A robot's floor wiper hangs from two pillars near its ends. If the robot backs into something, the wiper's lower edge is pushed forward and the bar wants to roll. Design the piece that stops this at mid-length, by bearing up against a fixed rod ahead of the bar.

From the rod's axis: the rod is 12 mm thick and runs across the robot. The wiper's stainless bar is 20 mm wide and 15 high; its top face is 9 below, and its centre line 30 behind. The bar curves gently, with a radius of 708 mm. The piece is fixed to the bar and leaves with it, sliding straight rearward from under the rod, without tools, once the thumb screws that hold up the two pillars are slackened. The rod bears on it with up to 375 N. It lives in disinfectant and floor dirt. We build 200 a year.

Between the bar's top and the rod's underside there are 9 - 6 = 3 mm, so a flat 3 mm plate fills the gap exactly. That leaves no clearance, and sheet and rod vary by a tenth or so; but with the thumb screws slackened the bar sinks, and the plate slides out rearward. A hook round the rod would hold as well, but would not let the wiper come off.

The plate is 45 mm long, from 2 mm short of the bar's rear edge to 7 mm past the rod's axis, so the contact is well inside its edge. It is loaded as a short cantilever from the bar's front edge, 20 mm from the rod. At 44 mm wide the stress is 375 × 20 / (44 × 3² / 6) = 114 MPa, which 304 stainless carries without a set.

Two 4.5 mm holes, 26 mm apart on the bar's centre line, take M4 screws into the bar. I have it laser cut and tumbled: the edges are handled when the wiper is changed, and bare stainless has no coating to rub off on the rod. The corners are rounded by 4 mm.

The model, in OpenSCAD:

```openscad
// Steady. Reaches under the cross rod and keeps the bar from rolling when its lower edge is pushed forward.
//
// Y runs forward from the wiper's pivot, which lies 112 ahead of the rod's axis. The plate is drawn with its underside, which lies on the bar's top, on z = 0; PIVOT_Z counts from the floor, and the heights of rod and bar, in ROD_YZ and BAR_TOP, from the pivot.

$fn = 96;

PIVOT_Z = 48;
ROD_YZ = [-112, -13];
BLADE_R = 720;
BLADE_BACK = 154;
BLADE_T = 2;
BAR_W = 20;
BAR_TOP = 26 - PIVOT_Z;
STEADY_W = 44;
STEADY_T = 3;
STEADY_PITCH = 26;
MOP_CENTRE_Y = BLADE_R - BLADE_BACK;
BAR_R = BLADE_R - BLADE_T - BAR_W / 2;
CLEAR_4 = 4.5;  // clearance hole

// On the top of the squeegee's bar.
function on_bar(x) = [x, MOP_CENTRE_Y - sqrt(pow(BAR_R, 2) - pow(x, 2)), BAR_TOP];

STEADY_HOLES = [for (s = [1, -1]) on_bar(s * STEADY_PITCH / 2)];

// Round holes, as a flat profile.
module holes(d, places) {
    for (p = places)
        translate([p[0], p[1]])
            circle(d = d);
}

tail = MOP_CENTRE_Y - BAR_R - 8;
nose = ROD_YZ[0] + 7;

module steady() {
    linear_extrude(height = STEADY_T)
        difference() {
            translate([0, (tail + nose) / 2])
                offset(r = 4)
                    offset(delta = -4)
                        square([STEADY_W, nose - tail], center = true);
            holes(CLEAR_4, STEADY_HOLES);
        }
}

steady();
```
